This part turns on a welding robot's base and carries its arm. Heights are from the floor, x (forward) and y from the vertical first axis, in mm. The first reducer (pilot 160, flange 183, sixteen M6 on 172) seats from below at height 231; its 130-frame motor (pilot 110, four M8 on 145) stands above it at 308. The second axis lies across at x 170, height 422: the same reducer seats at y −23, output towards −y, with its motor at y 54. A dust lip runs at radius 185, height 259, and a stop pin with a Ø36 head hangs at x 206. Cables rise from the base, four to the motors with plugs up to 65 wide, ten to a cable hood at the right rim. Reducers peak at 1500 N m. The arm's end stops land here, 106 from the second axis, with up to 80 kN. Build 400 a year to IP54.

Two reducer seats at right angles, grease rooms and stop faces in one stiff body call for a casting. Ductile iron takes the 80 kN blows, and sand moulds with cores suit 400 a year. It is milled from five sides and painted.

- A disc of Ø390, 10 mm thick and 11 at its rim, covers the base and carries the dust lip's track.
- A 160 mm square collar, 138 inside, surrounds the upright motor with 2 mm to spare at its foot and 4 above. A Ø6 hole drains its floor.
- The second axis sits in a Ø190 drum, which leaves 3 mm of iron round the room for the reducer's flange.
- Each reducer has a Ø132 grease room. The motor's M8 threads lie outside it, at 72.5 mm radius.
- The pilots are bored 0.03 mm over size, to centre the gears.
- A pad under the drum and a ledge on the collar take the arm's stops.
- A Ø68 hole passes the largest plug.

The part in FreeCAD (millimetres):

```python
"""Turret."""

import math
import FreeCAD as App
import Part
from FreeCAD import Vector

J2_X, J2_Z = 170, 422  # J2 ahead of J1 and above the floor
DRAFT, STOCK, LEAD = 1.3, 3, 0.5  # casting draft, machining stock, lead-in chamfer
FIT = 0.03
CLEAR = {5: 5.5, 8: 9}
PLUG = 10
PLUG_SPOT = 16
RV_DOWEL = (6, 16)
SLIP = 0.02
ZERO_D, ZERO_DEPTH, J2_ZERO = 3, 4, -40  # a two-pin gauge drops into a pair of these holes when their axis stands at its mark; J2's lean back by so much
SLEEVE = 26
ARM_BUNDLE = 20
CLIP_SCREW = 8
LANE_R, LANE_ANGLES = 156, (172, 215)  # the arm's cables under the turret
LOOPS = ((116, 1, 130, 95), (154, -1, 140, 110))
RV_BODY, RV_FLANGE, RV_CIRCLE, RV_SCREW = 160, 183, 172, 6  # J1 and J2
RV_FACE = 5
RV_SEAT = 32
RV_LENGTH = 45
RV_MOTOR = 109
RV_SCREWS = 16
RV_ROOM = 132
RV_WALL = 13
BIG_PILOT, BIG_CIRCLE, BIG_SCREW = 110, 145, 8  # 2 kW, J1 and J2
J1_OUTPUT = 199
DISC_R, DISC_Z, SKIRT_R, SEAL_TRACK = 195, (259, 270), 97, 174
COLLAR, COLLAR_R, COLLAR_IN, COLLAR_SLOPE = 160, 36, 138, [(-90, 323), (-52, 366, 90), (25, 421, 90), (90, 432)]
J2_DRUM_R, J2_EDGE = 95, 2
J2_OUTPUT, J2_BACK, J2_MOTOR_ROOM = -55, 72, 172
J2_PAD = (150, 192, 308, 325, -77)  # x, z and near face of the pad under the hub, J2's forward stop
J2_LEDGE, J2_NOTCH = (60, 75, 352, 392), 32  # x and z of the ledge on the collar's corner, J2's backward stop, and where the notch over it begins
BRACKET = [(J2_X, J2_Z, J2_DRUM_R), (88, 265, 3), (60, 265, 3), (60, 380, 3)]  # circles that its outline runs round
BRACKET_ROOM = [(88, 288, 4), (104, 290, 6), (150, 318, 3), (116, 334, 30), (88, 356, 3)]
PASSAGE_AT, PASSAGE_D, TURRET_BLEND = (114, 311), 36, 12
J2_BOSS = (26, 28, 31, 523)  # long, wide, y, top
PIN_X = 206
LUG_R = 29
LUG_Z = (261, 282)
PIN_HEAD = (36, 20)
RIM_FLAT, RIM_SCOOP = (186.5, -27), (32, 150)  # distance and bearing of the flat that the upper arm passes up to J2 = 154; lean and radius of the scoop above it
HOOD_SCREWS = [(-82, -114), (-82, -146), (4, -114), (-17, -166)]
HOOD_SEAT = 260.5
HARNESS_HOLE, HARNESS_AT, GLAND_AT, GLAND_HOLE, GLAND_CIRCLE = 40, (-44, -143), (-113, 86), 68, 77
GLAND_SEAT = 88  # the gland's spot face, milled flush with the disc
J1_PLUG_AT = 284
WEEP_D, WEEP_AT, WEEP_DEPTH = 6, (20, 311.5), 14  # drains the collar's floor round the J1 motor to the rear


def sin(degrees):
    return math.sin(math.radians(degrees))


def cos(degrees):
    return math.cos(math.radians(degrees))


def polar(r, count, start=0):
    return [(r * cos(start + 360 * k / count), r * sin(start + 360 * k / count)) for k in range(count)]


def plane(origin, x_dir, z_dir):
    x, z = Vector(*x_dir), Vector(*z_dir)
    return App.Placement(Vector(*origin), App.Rotation(x, z.cross(x), z, "ZXY"))


def offset(face, distance):
    return face * App.Placement(Vector(0, 0, distance), App.Rotation())


def level(z, way=1):
    return plane((0, 0, z), (1, 0, 0), (0, 0, way))


def side(y, way=-1, x=0, z=0):
    """Square to y, looking that way along it; x stays x."""
    return plane((x, y, z), (1, 0, 0), (0, way, 0))


def ahead(x, way=1, y=0, z=0):
    """Square to x, looking that way along it; up stays up."""
    return plane((x, y, z), (0, way, 0), (way, 0, 0))


def polygon(corners, inset=0):
    """An outline through (a, b) or (a, b, radius), moved in by inset."""
    points = [Vector(c[0], c[1], 0) for c in corners]
    turn = math.copysign(1, sum(p.cross(q).z for p, q in zip(points, points[1:] + points[:1])))
    path = []
    for k, p in enumerate(points):
        a, b = (p - points[k - 1]).normalize(), (points[(k + 1) % len(points)] - p).normalize()
        p = p + Vector(-a.y - b.y, a.x + b.x, 0) * (turn * inset / (1 + a.dot(b)))
        r = corners[k][2] - inset * math.copysign(1, turn * a.cross(b).z) if len(corners[k]) > 2 else 0
        if r > 0:
            half = a.getAngle(b) / 2
            middle = p + (b - a).normalize() * (r / math.cos(half) - r)
            path.append((p - a * (r * math.tan(half)), middle, p + b * (r * math.tan(half))))
        else:
            path.append((p, None, p))
    edges = []
    for (start, middle, end), following in zip(path, path[1:] + path[:1]):
        if middle is not None:
            edges.append(Part.Arc(start, middle, end).toShape())
        edges.append(Part.LineSegment(end, following[0]).toShape())
    return Part.Wire(edges)


def tangents(circles):
    """Where a band that runs clockwise round the circles (x, z, r) leaves each, as the angle of its outward normal."""
    return [math.atan2(b[1] - a[1], b[0] - a[0]) + math.acos((a[2] - b[2]) / math.dist(a[:2], b[:2])) for a, b in zip(circles, circles[1:] + circles[:1])]


def band(circles, inset=0):
    """The outline of arcs and tangents round these circles."""
    angles = tangents(circles)

    def point(k, angle):
        x, z, r = circles[k % len(circles)]
        return Vector(x + (r - inset) * math.cos(angle), z + (r - inset) * math.sin(angle), 0)

    edges = []
    for k, (start, end) in enumerate(zip(angles[-1:] + angles, angles)):
        sweep = -((start - end) % math.tau)
        edges.append(Part.Arc(point(k, start), point(k, start + sweep / 2), point(k, end)).toShape())
        edges.append(Part.LineSegment(point(k, end), point(k + 1, end)).toShape())
    return Part.Wire(edges)


def rectangle(a, b, r):
    """The corners of a rounded rectangle."""
    return [(-a / 2, -b / 2, r), (a / 2, -b / 2, r), (a / 2, b / 2, r), (-a / 2, b / 2, r)]


def extrude(face, outline, height):
    return Part.Face(outline).extrude(Vector(0, 0, height)).transformed(face.toMatrix())


def extrude_taper(face, outline, corners, height, taper):
    """The outline (polygon or band) of these corners, drawn in by the taper on its way."""
    inset = abs(height) * math.tan(math.radians(taper))
    end = outline(corners, inset).translated(Vector(0, 0, height))
    return Part.makeLoft([outline(corners), end], True, True).transformed(face.toMatrix())


def revolve(face, corners):
    """A profile of (radius, height), turned about the normal of the face."""
    profile = Part.Face(polygon(corners)).transformed(side(0).toMatrix())
    return profile.revolve(Vector(0, 0, 0), Vector(0, 0, 1), 360).transformed(face.toMatrix())


def bore(face, d, depth, lead):
    """A round hole down from the face, with its lead-in."""
    return revolve(face, [(0, 0), (d / 2 + lead, 0), (d / 2, -lead), (d / 2, -depth), (0, -depth)])


def holes(face, points, d, depth):
    return Part.makeCompound([Part.makeCylinder(d / 2, depth, Vector(x, y, -depth)).transformed(face.toMatrix()) for x, y in points])


def boss(face, d, height):
    return Part.makeCylinder(d / 2, height).transformed(face.toMatrix())


def case_seat(face):
    """Room, pilot, threads and dowel hole for a cycloidal case, in the face that looks at its output."""
    seat = offset(face, RV_FACE - RV_SEAT)
    return [
        holes(face, [(0, 0)], RV_FLANGE + 1, RV_SEAT - RV_FACE),
        bore(seat, RV_BODY + FIT, RV_LENGTH - RV_SEAT + 2, LEAD),
        holes(seat, polar(RV_CIRCLE / 2, RV_SCREWS, 180 / RV_SCREWS), RV_SCREW, 15),
        holes(seat, polar(RV_CIRCLE / 2, 1), RV_DOWEL[0] + SLIP, RV_DOWEL[1] / 2 + 1),
    ]


def plug_seat(face, spot, depth):
    return [boss(offset(face, -spot), PLUG_SPOT, spot + STOCK), holes(face, [(0, 0)], PLUG, depth)]


def clip_screw(bundle):
    """How far a P-clip's screw stands from the middle of its bundle."""
    return bundle / 2 + CLIP_SCREW


J1_MOTOR = J1_OUTPUT + RV_MOTOR
J2_MOTOR = J2_OUTPUT + RV_MOTOR
DISC_TAPS = [polar(r + way * clip_screw(SLEEVE), 1, angle)[0] for r, way, _, angle in LOOPS] + [polar(LANE_R - clip_screw(ARM_BUNDLE), 1, angle)[0] for angle in LANE_ANGLES]
STUD_DEPTH = 7.7
J1_FACE, J2_FACE = level(J1_OUTPUT + RV_FACE, -1), side(J2_OUTPUT + RV_FACE, -1, J2_X, J2_Z)
J2_PLUG = plane((J2_X, J2_BOSS[2], J2_BOSS[3]), (1, 0, 0), (0, 0, 1))
J1_PLUGS = [side(COLLAR / 2 + 1, 1, 0, J1_PLUG_AT), ahead(-COLLAR / 2 - 1, -1, 0, J1_PLUG_AT)]  # grease in, and air out; the old grease leaves through the base
RIM_FACE = plane((*polar(RIM_FLAT[0], 1, RIM_FLAT[1])[0], DISC_Z[1] + 1), (cos(RIM_FLAT[1]), sin(RIM_FLAT[1]), 0), (0, 0, -1))
PIN_SEAT = plane((PIN_X, 0, DISC_Z[0]), (1, 0, 0), (0, 0, -1))
TURRET_ZEROS = [side(DISC_R, 1, 0, sum(DISC_Z) / 2), plane((J2_X + J2_DRUM_R * sin(J2_ZERO), J2_OUTPUT + RV_SEAT + 6, J2_Z + J2_DRUM_R * cos(J2_ZERO)), (0, 1, 0), (sin(J2_ZERO), 0, cos(J2_ZERO)))]
GLAND_SCREWS, J2_RELIEF = polar(GLAND_CIRCLE / 2, 4, 8), 14  # the collar's corner is cut back beside the reducer
GLAND_FACE, WEEP_FACE = plane((*GLAND_AT, DISC_Z[1]), (1, 0, 0), (0, 0, 1)), ahead(-COLLAR / 2, -1, *WEEP_AT)


def turret_outside():
    near = J2_OUTPUT + RV_FACE
    collar = extrude_taper(level(DISC_Z[1] - 1), polygon, rectangle(COLLAR, COLLAR, COLLAR_R), 170, DRAFT * 0.85)
    collar = collar.cut(extrude(side(COLLAR), polygon([(-90, 460), *COLLAR_SLOPE, (90, 460)]), 2 * COLLAR))

    bracket = extrude(side(J2_BACK), band(BRACKET), J2_BACK - near)
    bracket = bracket.makeFillet(J2_EDGE, [e for e in bracket.Edges if e.BoundBox.YMax < near + 0.1])

    disc = revolve(level(0), [(0, J1_OUTPUT + RV_FACE - STOCK), (SKIRT_R, J1_OUTPUT + RV_FACE - STOCK), (SKIRT_R + 1.3, DISC_Z[0] + 1, 8), (SEAL_TRACK - 6, DISC_Z[0] + 1), (SEAL_TRACK - 3, DISC_Z[0] - STOCK), (DISC_R, DISC_Z[0] - STOCK), (DISC_R, DISC_Z[1], 1.5), (0, DISC_Z[1])])
    turret = collar.fuse(bracket).removeSplitter().fuse(disc).removeSplitter()
    # where collar and bracket stand on the disc, without the disc's own rim
    foot = [e for e in turret.Edges if abs(e.CenterOfMass.z - DISC_Z[1]) < 0.1 and e.BoundBox.XMin > -COLLAR]
    turret = turret.makeFillet(TURRET_BLEND, foot)

    x0, x1, z0, z1, y = J2_PAD
    pad = extrude(side(y, -1, (x0 + x1 + STOCK) / 2, (z0 + z1) / 2), polygon(rectangle(x1 + STOCK - x0, z1 - z0, 1)), y - near - 20)
    x0, x1, z0, z1 = J2_LEDGE
    ledge = extrude(side(y), polygon([(x0, z0 - 14), (x1, z0), (x1, z1), (x0, z1)]), y - near - 1)
    notch = extrude(side(near - 1), polygon([(J2_NOTCH, z1, 4), (x1 + 3, z1), (x1 + 3, 440), (J2_NOTCH - 2, 440)]), COLLAR / 2)
    lug = extrude_taper(level(LUG_Z[0]), band, [(PIN_X, 0, LUG_R), (118, 0, 42)], LUG_Z[1] - LUG_Z[0], DRAFT)
    pin_pad = Part.makeCone(LUG_R - 0.5, LUG_R - 1, LUG_Z[0] - DISC_Z[0] + STOCK, Vector(PIN_X, 0, LUG_Z[0]), Vector(0, 0, -1))
    plug_boss = extrude_taper(J2_PLUG, polygon, rectangle(*J2_BOSS[:2], 3), -14, -DRAFT)
    for part in (pad, ledge, lug, pin_pad, plug_boss):
        turret = turret.fuse(part).removeSplitter()

    lean, r = RIM_SCOOP
    at = (App.Placement(Vector(0, 0, 0), App.Rotation(Vector(0, 0, 1), RIM_FLAT[1]))
          * App.Placement(Vector(RIM_FLAT[0], 0, LUG_Z[0]), App.Rotation(Vector(0, 1, 0), -lean))
          * App.Placement(Vector(r, 0, 0), App.Rotation()))
    scoop = Part.makeCylinder(r, 2 * r, Vector(0, 0, -r)).transformed(at.toMatrix())
    scoop = scoop.common(Part.makeBox(3 * DISC_R, 3 * DISC_R, DISC_Z[1] - LUG_Z[0] + 1, Vector(-1.5 * DISC_R, -LUG_R - 8 - 3 * DISC_R, LUG_Z[0])))
    # over the gland's seat the blend is left out
    gland_room = Part.makeCone(GLAND_SEAT / 2, GLAND_SEAT / 2 + 0.5, TURRET_BLEND, Vector(*GLAND_AT, DISC_Z[1] + STOCK))
    for room in (notch, scoop, gland_room):
        turret = turret.cut(room)
    return turret.removeSplitter()


def turret_rooms():
    """Cored: the motor's collar with the J1 grease room, the J2 grease room, and the hollow of the bracket."""
    def grease_room(motor_r):
        return [(0, RV_FACE - STOCK - 1), (RV_FLANGE / 2 - 2, RV_FACE - STOCK - 1), (RV_FLANGE / 2 - 2, RV_SEAT - STOCK, 2), (RV_BODY / 2 - STOCK, RV_SEAT - STOCK), (RV_BODY / 2 - STOCK, RV_LENGTH + 6),
                (RV_ROOM / 2, RV_LENGTH + 9), (RV_ROOM / 2, RV_MOTOR - RV_WALL, 6), (BIG_PILOT / 2 - STOCK, RV_MOTOR - RV_WALL), (BIG_PILOT / 2 - STOCK, RV_MOTOR + STOCK), (motor_r, RV_MOTOR + STOCK), (motor_r, RV_MOTOR + 20), (0, RV_MOTOR + 20)]

    return [
        revolve(level(J1_OUTPUT), grease_room(BIG_PILOT / 2)),
        extrude(level(J1_MOTOR + STOCK), polygon(rectangle(COLLAR_IN, COLLAR_IN, COLLAR_R - 14)), 135),
        revolve(side(J2_OUTPUT, 1, J2_X, J2_Z), grease_room(J2_MOTOR_ROOM / 2 - STOCK)),
        extrude(side(J2_BACK - 11), polygon(BRACKET_ROOM), J2_BACK - J2_OUTPUT - RV_FACE - 22),
        boss(side(J2_BACK + 2, -1, *PASSAGE_AT), PASSAGE_D, J2_BACK - J2_OUTPUT),
    ]


turret = turret_outside()
cuts = turret_rooms()
cuts.append(boss(J1_FACE, 2 * DISC_R, 10))
cuts.append(revolve(level(0), [(SEAL_TRACK - 8, DISC_Z[0]), (PIN_X + LUG_R, DISC_Z[0]), (PIN_X + LUG_R, DISC_Z[0] - 5), (SEAL_TRACK - 8, DISC_Z[0] - 5)]))  # track of the dust ring
cuts += case_seat(J1_FACE)
cuts.append(boss(J2_FACE, 2 * J2_DRUM_R + 2, J2_RELIEF))
cuts += case_seat(J2_FACE)
cuts.append(extrude(level(J1_MOTOR), polygon(rectangle(COLLAR_IN - 4, COLLAR_IN - 4, COLLAR_R - 15)), STOCK + 1))
cuts.append(boss(side(J2_MOTOR, 1, J2_X, J2_Z), J2_MOTOR_ROOM, J2_BACK - J2_MOTOR))
for seat in (level(J1_MOTOR), side(J2_MOTOR, 1, J2_X, J2_Z)):
    cuts.append(bore(seat, BIG_PILOT + FIT, RV_WALL + 1, LEAD))
    cuts.append(holes(seat, polar(BIG_CIRCLE / 2, 4, 45), BIG_SCREW, 17))
cuts += plug_seat(J2_PLUG, 4, J2_BOSS[3] - J2_Z - RV_ROOM / 2 + 2)
for face in J1_PLUGS:
    cuts += plug_seat(face, 3, COLLAR / 2 - RV_ROOM / 2 + 3)
cuts.append(Part.makeBox(10, 116, 15, Vector(0, -58, 0)).transformed(RIM_FACE.toMatrix()))
cuts.append(Part.makeBox(2 * STOCK, 30, J2_PAD[3] - J2_PAD[2] + 2, Vector(J2_PAD[1], J2_OUTPUT + RV_FACE - 1 - 30, J2_PAD[2] - 1)))
cuts.append(holes(level(DISC_Z[0] + 1, -1), [(x, -y) for x, y in DISC_TAPS], 5, STUD_DEPTH))
cuts.append(bore(PIN_SEAT, *PIN_HEAD, LEAD))
cuts.append(holes(PIN_SEAT, [(0, 0)], CLEAR[8], LUG_Z[1] - DISC_Z[0]))
cuts.append(boss(GLAND_FACE, GLAND_SEAT, STOCK))
cuts.append(holes(level(DISC_Z[1]), HOOD_SCREWS, CLEAR[5], 15))
cuts.append(holes(level(HOOD_SEAT), HOOD_SCREWS, 10, 5))  # spot faces
cuts.append(holes(level(DISC_Z[1]), [HARNESS_AT], HARNESS_HOLE, 15))
cuts.append(holes(level(DISC_Z[1]), [GLAND_AT], GLAND_HOLE, 15))
cuts.append(holes(GLAND_FACE, GLAND_SCREWS, 4, 15))
cuts.append(holes(WEEP_FACE, [(0, 0)], WEEP_D, WEEP_DEPTH))
for face in TURRET_ZEROS:
    cuts.append(holes(offset(face, 2), [(0, 0)], ZERO_D, ZERO_DEPTH + 2))
for tool in cuts:
    turret = turret.cut(tool)

result = turret.removeSplitter()
Part.show(result)
```
